We need the posts that hold a soccer robot's deck above its hull. Heights are from the floor.

- Below, the post stands against the flat outer face of an arch, which has M5 threads at 44 and 80 on the post's centreline.
- Above, the deck's flange lies in the same plane. One M5 screw joins them at 354. Stay below the deck's top at 372.
- A folded skirt seats on the post's outside, 6 mm from the arch's face, and is held by M4 screws at 26 and 98. Nothing may stand proud under it.
- On one side a plate's tongue ends 10.5 mm from the centreline. Nothing goes lower than 10.

When two people lift the robot by its deck, one post may carry 300 N lengthwise. Hands touch it. Each robot has two at the front, 12 a year, and two more places with the same interfaces, another 12.

The skirt's seat fixes the thickness at 6 mm, so this is a flat bar, laser cut from 6061 plate and drilled. It is 20 mm wide, which leaves 0.5 mm to the tongue.

The two M5 screws into the arch are countersunk, because the skirt lies over them. Their heads take 2.85 mm and leave 3.15 mm of metal beneath. The skirt's own M4 screws go into threads cut right through the bar, so no nuts are needed behind it.

At a countersunk hole about 79 mm² remain, and 300 N gives 4 MPa. Deck and arch both pull at the bar's inner face, about 3 mm off its middle, and this bending adds some 11 MPa. 6061-T6 yields at about 240 MPa, so strength doesn't decide anything here.

The top is a half round about the deck's screw. It ends at 364, 8 mm under the deck's top. The bar is 352 mm long, too long for a 300 mm tumbler, so its edges are broken on the router before anodising.

The part in FreeCAD (millimetres):

```python
"""Front upright, drawn lying down: Y is the height above the floor, and Z points outward from the arch's face."""

import FreeCAD as App
import Part
from FreeCAD import Vector

CLEAR = {3: 3.4, 4: 4.5, 5: 5.5, 8: 9, 12: 13}
SUNK_HEAD = {4: 9, 5: 11.2}
BASE_Z = 12
SHELF_Z, SHELF_T = 107, 5
SHELF_TOP = SHELF_Z + SHELF_T
SKIRT_SCREW_Z = 36
SKIRT_H = SHELF_TOP - BASE_Z
SKIRT_Z = BASE_Z + SKIRT_H / 2
UPRIGHT_W = 20
UPRIGHT_T = 6
UPRIGHT_EYE = 354
UPRIGHT_SCREW_Z = (44, 80)


def countersink(place, d, depth):
    first, mouth = CLEAR[d] / 2, SUNK_HEAD[d] / 2
    sink = mouth - first
    hole = Part.makeCylinder(first, depth, place - Vector(0, 0, depth))
    head = Part.makeCone(first, mouth, sink, place - Vector(0, 0, sink))
    return hole.fuse(head)


top = UPRIGHT_EYE
half = UPRIGHT_W / 2

low_left = Vector(-half, BASE_Z, 0)
low_right = Vector(half, BASE_Z, 0)
top_right = Vector(half, top, 0)
top_left = Vector(-half, top, 0)
outline = Part.Wire([
    Part.LineSegment(low_left, low_right).toShape(),
    Part.LineSegment(low_right, top_right).toShape(),
    Part.Arc(top_right, Vector(0, top + half, 0), top_left).toShape(),
    Part.LineSegment(top_left, low_left).toShape(),
])
bar = Part.Face(outline).extrude(Vector(0, 0, UPRIGHT_T))

holes = [Part.makeCylinder(CLEAR[5] / 2, UPRIGHT_T, Vector(0, top, 0))]
holes += [Part.makeCylinder(4 / 2, UPRIGHT_T, Vector(0, SKIRT_Z + s * SKIRT_SCREW_Z, 0)) for s in (-1, 1)]
holes += [countersink(Vector(0, z, UPRIGHT_T), 5, UPRIGHT_T) for z in UPRIGHT_SCREW_Z]
for hole in holes:
    bar = bar.cut(hole)

result = bar.removeSplitter()
Part.show(result)
```
